A 2,000 kg robot is moved about the works by fork truck, on two pockets, one on each side of its turret. Each pocket is joined to an upright steel plate that is screwed to the turret. Datum: the plate's upper rear corner, on its outer face.
- The plate's face runs 350 mm forward from the datum.
- The heads of the plate's screws begin 96 mm below its top edge, and a socket key must reach them.
- Fork blades are up to 160 mm wide and 70 mm thick, and enter level from front or rear.
- Each pocket carries 10 kN, and the blade must not be able to slip out sideways or downward.
- Painted, in a dusty foundry; 1,200 a year.

A closed box section traps the blade on all four sides, and it can be bought by the metre. I take 200 × 100 mm with an 8 mm wall in S235, which welds readily to the plate. Inside it measures 184 × 84 mm, so the largest blade has 24 mm of room across and 14 mm in height for a driver to find.

The blade's middle is 100 mm out from the plate, so 10 kN twists the section with 1 kN m. The roof bends hardest beside the plate, which holds it over only 350 mm of its length. A 6 mm wall would bear about 10 kN × 194 mm / 4 over 350 × 6²/6 mm³, or 231 MPa against a yield of 235, which leaves nothing for a jolt. The 8 mm wall bears 10 kN × 192 mm / 4 over 350 × 8²/6 mm³, or 129 MPa. A loaded lift must confirm it.

Set 20 mm above the plate's top edge, the pocket ends 80 mm below it and leaves 16 mm to the screw heads. It is sawn square to 535 mm, longer than the plate. There are no other features.

The part in CadQuery (millimetres):

```python
"""Fork pocket. x runs forward and z up, with y = z = 0 in the middle of the section.
The plate's upper rear corner lies at x = 70, z = 30, on the side that meets the plate: y = -100 on the robot's left, y = 100 on its right."""

import cadquery as cq

FORK_X = (5, 540)
FORK_SECTION = (200, 100)
FORK_WALL = 8


def make_fork_pocket():
    length = FORK_X[1] - FORK_X[0]
    section = cq.Workplane("YZ", origin=(FORK_X[0], 0, 0))
    outside = section.rect(*FORK_SECTION).extrude(length).edges("|X").fillet(2 * FORK_WALL)
    inside = (
        section.rect(*(size - 2 * FORK_WALL for size in FORK_SECTION))
        .extrude(length)
        .edges("|X")
        .fillet(FORK_WALL)
    )
    return outside.cut(inside)


result = make_fork_pocket()
```
